Four small motors each drive a drone's rotor through this gear, which must turn an acetal crown gear of 45 teeth, module 0.4, 4.5 times slower than the motor. Measured from the motor's front face, the 1.0 mm steel shaft is 5 mm long, with a knurl 1.08 mm across from 1.1 to 3.5 mm and a fixed boss 0.5 mm high at its foot; the crown's axis crosses the shaft's at right angles 11.3 mm out, its teeth lie from 1.4 to 2.8 mm and their tips reach to 1.8 mm from the shaft's axis, while the crown's flat floor is 2.6 mm from that axis. It carries 2.5 mN m at up to 36,000 rpm, dry and unsealed, and 400,000 are used a year.

A ratio of 4.5 against 45 teeth fixes ten teeth. At 400,000 a year they are moulded, in nylon, which runs well dry against acetal.

- The profile is shifted by 0.3 module, which thickens such small teeth. They measure 4.96 mm over the tips.
- The worst tooth force is 2.5 mN m / 2 mm = 1.25 N. At the tip of one tooth, over the crown's 1.4 mm face, it gives about 12 MPa at the root.
- The teeth are 3 mm long and start 0.8 mm from the motor. They overlap the crown's at both ends and clear the boss by 0.3 mm.
- The bore is 0.97 mm, a press on the shaft, and the knurl bites into it. At least 1.1 mm of nylon remains under the teeth.
- A 0.9 mm flange closes the outer end and takes the gate on its end face, where a scar touches nothing. Its rim clears the crown's floor by 0.11 mm.

The part in build123d (millimetres):

```python
"""Pinion. z = 0 is the motor end of its teeth, 0.8 mm from the motor's front face; z points away from the motor."""

import math
from build123d import *

FINE = 0.7  # degrees, post()'s draft unless told; the flange has none
MOTOR_SHAFT = 1.0
MODULE = 0.4
PINION_TEETH = 10
SHIFT = 0.3
PINION_W = 3
PINION_GRIP = 0.03
PINION_FLANGE = 0.9  # inside the crown's teeth; it takes the gate


def tan(degrees):
    return math.tan(math.radians(degrees))


def polar(radius, degrees):
    return Vector(radius, 0).rotate(Axis.Z, degrees)


def post(d, z0, z1, angle=FINE, on=Plane.XY):
    """A round boss or hole on the z axis, d across at z0."""
    plane, height = Plane((0, 0, z0), z_dir=(0, 0, z1 - z0)), abs(z1 - z0)
    solid = Solid.make_cone(d / 2, d / 2 - height * tan(angle), height, plane) if angle else Solid.make_cylinder(d / 2, height, plane)
    return solid.moved(on.location)


def pinion_half_angle(radius):
    """Half the angle that a pinion tooth takes at that radius."""
    pitch = MODULE * PINION_TEETH / 2
    involute = lambda r: math.tan(a := math.acos(min(pitch * math.cos(math.radians(20)) / r, 1))) - a
    return MODULE * (math.pi / 2 + 2 * SHIFT * tan(20)) / (2 * pitch) + involute(pitch) - involute(radius)


PINION_R = MODULE * PINION_TEETH / 2
PINION_TIP, PINION_ROOT = PINION_R + MODULE * (0.9 + SHIFT), PINION_R - MODULE * (1.25 - SHIFT)

radii = (PINION_R * math.cos(math.radians(20)), PINION_R + 0.15, PINION_TIP)
with BuildPart() as pinion:
    with BuildSketch():
        with BuildLine():
            for k in range(PINION_TEETH):
                middle, step = 360 * k / PINION_TEETH, 360 / PINION_TEETH
                rising, falling = ([polar(r, middle + way * math.degrees(pinion_half_angle(r))) for r in radii] for way in (-1, 1))
                foot = math.degrees(pinion_half_angle(PINION_ROOT))
                Line(polar(PINION_ROOT, middle - foot), rising[0])
                ThreePointArc(*rising)
                Line(rising[-1], falling[-1])
                ThreePointArc(*falling)
                Polyline(falling[0], polar(PINION_ROOT, middle + foot), polar(PINION_ROOT, middle + step - foot))
        make_face()
    extrude(amount=PINION_W)
    add(post(2 * PINION_TIP + 0.02, PINION_W, PINION_W + PINION_FLANGE, 0))
    Hole((MOTOR_SHAFT - PINION_GRIP) / 2)

result = pinion.part
```
